Two camera gimbals hang under an aircraft from one part, which keeps rotor vibration away from them. Origin: midway between the gimbals; x points to the tail, y sideways.

- Four rubber dampers with M3 threads hold it from above at x = ±18, y = ±55 mm.
- Gimbal motors, 35 mm across, hang at y = ±80 mm. Each has M3 screws at x = ±11 mm and a hollow shaft for cables.
- Gimbals and cameras: 1.9 kg in all, with shocks of 3 g.
- The battery sits above, from x = −101 to 49 mm and 90 mm wide. To change it, the crew pull it down 33 mm and then forward, toward −x, with the cameras in place.
- Two door screws above, at x = 59, y = ±30 mm, with 5.7 mm heads, must be reached from below with a key.
- 20 a year; rain and spray.

Each gimbal hangs 25 mm outside a pair of dampers that lie in one line. On its own it would swing about that line, so the two sides have to be joined. The battery's way out forbids a joint across the middle or the front; what remains is a U that closes behind the battery.

The gap is 94 mm wide, 2 mm clear of the battery on each side, and ends at x = 51 mm. Behind it runs a bridge 20 mm wide. At 3 g a gimbal's 28 N on 25 mm bends it with 0.7 N m; beside the key holes, where 12 mm of its width is left, that puts 39 MPa into 3 mm of 6061.

Two 8 mm holes in the bridge let the key and the door screws through. Each pad has a 9 mm hole for a cable bush between its motor's screw holes. A flat part needs only the laser, and anodising keeps the weather off.

The model, in build123d:

```python
"""Gimbal carrier."""

from functools import cache
from build123d import *

BOTH = (1, -1)


def pattern(x, y, centre=(0, 0)):
    """The four corners of a rectangle that reaches x and y to each side."""
    return [(centre[0] + i * x, centre[1] + j * y) for i in BOTH for j in BOTH]


CLEAR = {3: 3.4, 4: 4.5, 5: 5.5, 6: 6.6, 8: 9, 10: 11}
BUSH_HOLE = 9
BELLY_X = -10
BELLY_POSTS = pattern(85, 30, (BELLY_X, 0))
GIMBAL_X = 16
GIMBAL_Y = 80
DAMPERS = pattern(18, 55)
CARRIER, CARRIER_GAP = (52, 204, 3), 94
CARRIER_BRIDGE, CARRIER_REACH, CARRIER_ACCESS = 20, 71, 8  # it goes round behind the battery
GIMBAL_SCREW = 11


def circles(points, d, mode=Mode.SUBTRACT):
    with Locations(*points):
        Circle(d / 2, mode=mode)


GIMBAL_SCREWS = [(s * GIMBAL_SCREW, 0) for s in BOTH]


def gimbal_face(y=0):
    circles([(x, y) for x, _ in GIMBAL_SCREWS], CLEAR[3])
    circles([(0, y)], BUSH_HOLE)


@cache
def make_gimbal_carrier():
    """A pad for each gimbal, joined behind the battery, which drops between them and goes out forward; a key reaches the door's screws through the bridge."""
    with BuildPart() as carrier:
        with BuildSketch():
            RectangleRounded(*CARRIER[:2], 18)
            with Locations((CARRIER_REACH / 2, 0)):
                RectangleRounded(CARRIER_REACH, CARRIER_GAP + 2 * CARRIER_BRIDGE, CARRIER_BRIDGE)
            with Locations((-CARRIER_BRIDGE, 0)):
                RectangleRounded(2 * CARRIER_REACH, CARRIER_GAP, 6, mode=Mode.SUBTRACT)
            circles(DAMPERS, CLEAR[3])
            circles([(x - GIMBAL_X, y) for x, y in BELLY_POSTS if x > 0], CARRIER_ACCESS)
            for s in BOTH:
                gimbal_face(s * GIMBAL_Y)
        extrude(amount=CARRIER[2])
    return carrier.part


result = make_gimbal_carrier()
```
